One ring, two places, 1,600 a year. Both seats are in aluminium, threaded M56 × 1.5 and 12 mm deep to the clamped face; the last 3 mm are a plain relief of 56.4 mm.

Place one: it clamps the outer ring of a bearing, 52 mm outside, whose outer ring begins at a diameter of 41 mm. It must not touch the inner ring or the seal. A locknut 32 mm across and 10 mm thick turns with the shaft inside it. Clamp force 17 kN.

Place two: it clamps the end of a ball nut, 50 mm outside with a 0.5 mm edge bevel and a 39 mm recess, round a 32 mm screw. Clamp force 22 kN, tightened to 200 Nm.

Thrust on either is 15 kN, or 17 kN in a stall. The ring may not stand out of its seat, and a tool can reach it only from the front.

To serve both places, the ring has to touch only what they share. A nose 49.5 mm across and 3 mm long passes the relief, and a 1 mm recess of 42 mm in its face leaves contact between 42 and 49.5 mm. That is on the bearing's outer ring and on the nut's rim, clear of seal and recess. The nut's bevel ends its contact at 49 mm, so pressure at 22 kN is 22,000 / 500 mm² = 44 MPa.

The 36 mm bore clears the turning locknut by 2 mm all round. At 12 mm wide the ring ends flush, with 9 mm for the thread. Less the edge bevels, 7 mm carry: 22,000 / (π × 56 × 7) = 18 MPa of shear in the aluminium.

Six 5 mm holes, 6 mm deep on a 45 mm circle, take a pin socket from the front. At 200 Nm each pin pushes with 1.5 kN, or 49 MPa on the hole. It is turned from thick C45 tube, drilled and blackened.

CAD program (OpenSCAD, mm):

```openscad
// Threaded ring. Clamps the fixed bearing's outer ring, and the ball nut; the nose is at z = 0.

$fn = 96;

RING_D = 56;
RING_W = 12;
RING_BORE = 36;
// the nose bears on the bearing's outer ring only
RING_NOSE_D = 49.5;
RING_NOSE = 3;
RING_RECESS_D = 42;
RING_RECESS = 1;
// for a six-pin socket
RING_PCD = 45;
RING_HOLES = 6;
RING_HOLE = 5;
RING_HOLE_DEPTH = 6;
CHAMFER = 1;
eps = 0.01;

// A hole down from the current location.
module hole(d, depth) {
    translate([0, 0, -depth])
        cylinder(d = d, h = depth + eps);
}

module ring_body() {
    rotate_extrude()
        polygon([
            [RING_RECESS_D / 2, 0],
            [RING_NOSE_D / 2, 0],
            [RING_NOSE_D / 2, RING_NOSE],
            [RING_D / 2 - CHAMFER, RING_NOSE],
            [RING_D / 2, RING_NOSE + CHAMFER],
            [RING_D / 2, RING_W - CHAMFER],
            [RING_D / 2 - CHAMFER, RING_W],
            [RING_BORE / 2, RING_W],
            [RING_BORE / 2, RING_RECESS],
            [RING_RECESS_D / 2, RING_RECESS]
        ]);
}

difference() {
    ring_body();
    for (i = [0 : RING_HOLES - 1])
        rotate([0, 0, i * 360 / RING_HOLES])
            translate([RING_PCD / 2, 0, RING_W])
                hole(RING_HOLE, RING_HOLE_DEPTH);
}
```
